- Four of these stand under a lifting comb and catch it if its air cylinder is removed or its frame gives way.
- Datum: the top of the fixed plate below.
- The comb's lower bars are tubes, 40 mm wide and 20 mm high with 2 mm walls. At the bottom of the cylinder's stroke their undersides are 21 mm above the plate.
- The cylinder's own end stop must set the lowest position, so the feet should just clear the plate.
- Load: 17 kg of comb and a 50 kg sack. The feet stand in two pairs, 127 mm apart along the bars. The sack's middle lies midway between the pairs and the comb's own middle over one of them, so each foot of that pair takes about 206 N and each of the other about 123 N. For safety this counts the sack in full, though the conveyor's rollers take it 11 mm before the feet touch.
- Dusty shed.
- 240 a year.

The space is 21 mm and the foot may not touch in normal use, so I make it 20 mm long. The cylinder then sets the rest height, and from there the comb drops only 1 mm before the feet take over. From the top of its 140 mm stroke it would fall 141 mm. The rollers stop the sack on the way, and the 17 kg comb strikes the plate with about 23.5 J. That can dent the tubes, and a hand under a foot can be crushed by comb and sack together, so the comb must be lowered before anyone works on the cylinder or its frame.

A 16 mm round bar is enough: 206 N on 201 mm² is about 1 MPa. The diameter is chosen for welding. It leaves 8 mm of flat tube on each side for a fillet all round, and it spreads the load over the tube's 2 mm wall.

It is S235, which welds well to the steel tube, and needs only two saw cuts. A screwed, adjustable foot would add a thread and a nut for a height that is checked once. Welding can shift the comb and the plate by the whole 1 mm, so with the comb down a 0.5 mm feeler must pass under each foot; one that touches is ground shorter.

The model, in CadQuery:

```python
"""Comb foot, its lower end on z = 0, which is 1 mm above the plate when the comb is down."""

import cadquery as cq

# sawn, along z; solid round bar
w, length = 16, 20

result = cq.Workplane("XY").circle(w / 2).extrude(length)
```
